Below the bladed shaft of a levitated vacuum pump, a spindle carries everything that drives, senses and holds the rotor's lower end. It turns at 50,000 rpm. Depths are from the shaft's lower face.

- Shaft: aluminium, up to 120 °C, with an 18 mm bore 25 mm deep.
- Motor rotor: 22 mm bore, depths 6 to 22. Fixed windings above it leave 38 mm.
- Laminated journal: 20 mm bore, depths 30 to 44.
- Four inductive sensors, 5 mm wide, at depth 51, their faces at 9.5 mm radius, reading across a 0.5 mm gap.
- Dry touchdown bearing: 15 mm bore, depths 56 to 61. It must catch the rotor after 0.15 mm, sideways or downward.
- Thrust disc: 12 mm bore, 16.35 mm long, lower face at 77.5, clamped by an M6 screw with 11 mm of thread.
- The built rotor needs a balancing plane here.
- 400 a year.

The sensors need magnetic steel and the touchdown bearing needs a hard face. 420 stainless gives both: turned, hardened, then ground on its seats.

Diameters fall from the top: 22.025 for the motor, 20.025 for the journal, 18 for the sensors, 14.7 in the bearing and 12.012 mm for the thrust disc. Each part slides freely over the smaller seats and stops on a shoulder. The 14.7 mm neck has 0.15 mm all round in the bearing, and the 18 mm shoulder stands 0.15 mm above it to catch the rotor as it drops.

The top stub is 18.045 mm across and 22 mm long. At 120 °C aluminium outgrows it by 18 × 13e-6 × 100 = 0.023 mm, so about half the grip remains.

A 29 mm collar meets the shaft's end and carries 12 radial M3 holes for balance screws. The lower end stops 0.5 mm inside the thrust disc, so the M6 screw clamps the disc and not the spindle.

CAD program (CadQuery, mm):

```python
"""Spindle. Carries motor, radial journal, the sensors' track and thrust disc; stock: on the diameter of the ground seats.

The solid stands on z = 0, its lower end, with z upward; the shaft's lower face is at z = 77, so a depth in the brief is 77 - z.
Names ending in _Z are heights above the pump's underside."""

import cadquery as cq

PRESS = 0.025
SNUG = 0.012
STUB_FIT = 0.045
EDGE = 0.5
BASE_Z = 45
BASE_RECESS = 5
INLET, MIDDLE, EXHAUST = 9, 5, 3  # blade heights
STAGES = [INLET] * 2 + [MIDDLE] * 3 + [EXHAUST] * 4
ROTOR_Z = 205
GAP = 1
COLLAR_HOLES = 12
COLLAR_HOLE_L = 6
LOW_BEARING = (15, 24, 5)
CATCH_GAP = 0.15
CATCH_FLOAT = 0.15
THRUST_GAP = 0.5
MOTOR_STACK = 14
MOTOR_Z = 76
ARMATURE_BORE = 22
ARMATURE_L = 16
CORE_H = 12
CORE_Z = 54
JOURNAL_BORE, JOURNAL_L, TRACK_D = 20, 14, 18
PLATE_T = 14
YOKE_T = 11
THRUST_T = 5
THRUST_BORE = 12
STUB_D, SPINDLE_STUB_L, SPINDLE_COLLAR_D = 18, 22, 29
TARGET_THREAD = 6
TARGET_L = 11
TARGET_RUN_OUT = 2
SHAFT_END_Z = ROTOR_Z - sum(2 * (height + GAP) for height in STAGES)
ARMATURE_Z = MOTOR_Z + (MOTOR_STACK - ARMATURE_L) / 2
JOURNAL_Z = CORE_Z + (CORE_H - JOURNAL_L) / 2
PLATE_Z = BASE_Z + BASE_RECESS - PLATE_T
YOKE_SPACING = THRUST_T + 2 * THRUST_GAP
YOKE_Z = PLATE_Z - 2 * YOKE_T - YOKE_SPACING
THRUST_Z = YOKE_Z + YOKE_T + THRUST_GAP
SPINDLE_Z = THRUST_Z + EDGE
COLLAR_HOLE_Z = (ARMATURE_Z + ARMATURE_L + SHAFT_END_Z) / 2
SPINDLE_STEPS = [z - SPINDLE_Z for z in (
    PLATE_Z - CATCH_FLOAT, PLATE_Z + LOW_BEARING[2] + CATCH_FLOAT, JOURNAL_Z - EDGE, JOURNAL_Z + JOURNAL_L, ARMATURE_Z + ARMATURE_L, SHAFT_END_Z)]
SPINDLE_SEATS = (THRUST_BORE + SNUG, LOW_BEARING[0] - 2 * CATCH_GAP, TRACK_D, JOURNAL_BORE + PRESS, ARMATURE_BORE + PRESS, STUB_D + STUB_FIT)
CLEAR = {3: 3.4, 4: 4.5, 5: 5.3, 6: 6.6, 8: 9}  # clearance holes for screws


def section(*corners):
    """Half section of a round piece from corners (diameter, height)."""
    return cq.Workplane("XZ").polyline([(d / 2, z) for d, z in corners]).close()


stock = 0

disc, catch, track, journal, motor, collar = SPINDLE_STEPS
disc_d, catch_d, track_d, journal_d, motor_d, stub_d = (d + stock for d in SPINDLE_SEATS)
top = collar + SPINDLE_STUB_L
spindle = (
    section(
        (0, 0), (disc_d - 2 * EDGE, 0), (disc_d, EDGE), (disc_d, disc),
        (catch_d, disc), (catch_d, catch),
        (track_d - 2 * 0.3, catch), (track_d, catch + 0.3), (track_d, track),
        (journal_d - 2 * EDGE, track), (journal_d, track + EDGE), (journal_d, journal),
        (motor_d - 2 * 0.3, journal), (motor_d, journal + 0.3), (motor_d, motor),
        (SPINDLE_COLLAR_D, motor), (SPINDLE_COLLAR_D, collar),
        (stub_d, collar), (stub_d, top - EDGE), (stub_d - 2 * EDGE, top), (0, top))
    .revolve(360, (0, 0, 0), (0, 1, 0))
    .faces("<Z").workplane(origin=(0, 0, 0))
    .cboreHole(TARGET_THREAD, CLEAR[TARGET_THREAD], TARGET_RUN_OUT, TARGET_L + TARGET_RUN_OUT)
)

collar_hole = (
    cq.Workplane("YZ", origin=(SPINDLE_COLLAR_D / 2 - COLLAR_HOLE_L, 0, COLLAR_HOLE_Z - SPINDLE_Z))
    .circle(3 / 2)
    .extrude(2 * COLLAR_HOLE_L)
)
for i in range(COLLAR_HOLES):
    spindle = spindle.cut(collar_hole.rotate((0, 0, 0), (0, 0, 1), 360 * i / COLLAR_HOLES))

result = spindle
```
